A strap pulls a racing drone's battery up against the frame's flat aluminium underside. Between the two we want a layer that stops the pack sliding in turns and crashes and protects its soft wrapping.

The pack is 35 mm wide, 105 mm long and weighs 340 g. Its centre is 7.5 mm behind the craft's centre, which is the datum; y runs to the rear.

Four lightening windows go through the frame's underside, centred on x = 0. In width by length they are 24 x 14 mm at y = -43, 17 x 10 mm at y = -18.5 and y = 18.5, and 24 x 20 mm at y = 46.

Frame screws have their heads in the same underside, sunk 1 mm and 6.72 mm across. They are at (±5, ±30), (±15.25, ±15.25) and (±18, ±34.5). Mechanics must be able to take them out with this part left in place. Height under the frame is scarce: 3 mm at most. 300 a year.

Grip and cushioning both point to rubber. A 2 mm sheet stays inside the height limit, and its flat shape is laser-cut with no tool to pay for. It is glued to the frame, so it stays there when the pack is changed.

The pad is 34 x 100 mm and centred over the pack, so it covers nearly the whole face without showing at the edges. Just under a third of it, some 950 mm², lies over the frame's windows, where the rubber has no backing and takes no glue. Round the reliefs another 125 mm² or so overhangs the screws' countersinks, which are 8.72 mm wide at the face. That leaves the pad some 1,940 mm² that is backed and glued. Its corners are rounded 3 mm.

Each screw gets a relief 7.5 mm wide, which lets the 6.72 mm head through. Round holes serve the four inner screws. At the other eight, a round hole would break out through the pad's edge, so these reliefs are slots that run straight out through the side.

The model, in CadQuery:

```python
"""Battery pad. Grips the pack; the frame screws come out through its reliefs"""

import math
import cadquery as cq

BATTERY_W = 35
BATTERY_Y = 7.5
PAD_T = 2
STACK = 30.5  # standard 30.5 mm board stack
ROOT_SCREW = (5, 30)
POD_SCREW = (18, 34.5)
PAD_L, PAD_RELIEF = 100, 7.5
ROTORS = {"front left": (1, -1, 64), "front right": (-1, -1, -2), "rear right": (-1, 1, -1), "rear left": (1, 1, 60)}
CORNERS = [(sx, sy) for sx, sy, _ in ROTORS.values()]


def four(x, y):
    return [(sx * x, sy * y) for sx, sy in CORNERS]


STACK_HOLES = four(STACK / 2, STACK / 2)

pad = (
    cq.Workplane("XY", origin=(0, BATTERY_Y, 0))
    .box(BATTERY_W - 1, PAD_L, PAD_T, centered=(True, True, False))
    .edges("|Z")
    .fillet(3)
    .faces(">Z")
    .workplane(origin=(0, 0, 0))
    .pushPoints(four(*ROOT_SCREW))
    .hole(PAD_RELIEF)
    .pushPoints([(x + math.copysign(2, x), y) for x, y in STACK_HOLES + four(*POD_SCREW)])
    .slot2D(PAD_RELIEF + 4, PAD_RELIEF)
    .cutThruAll()
)

result = pad
```
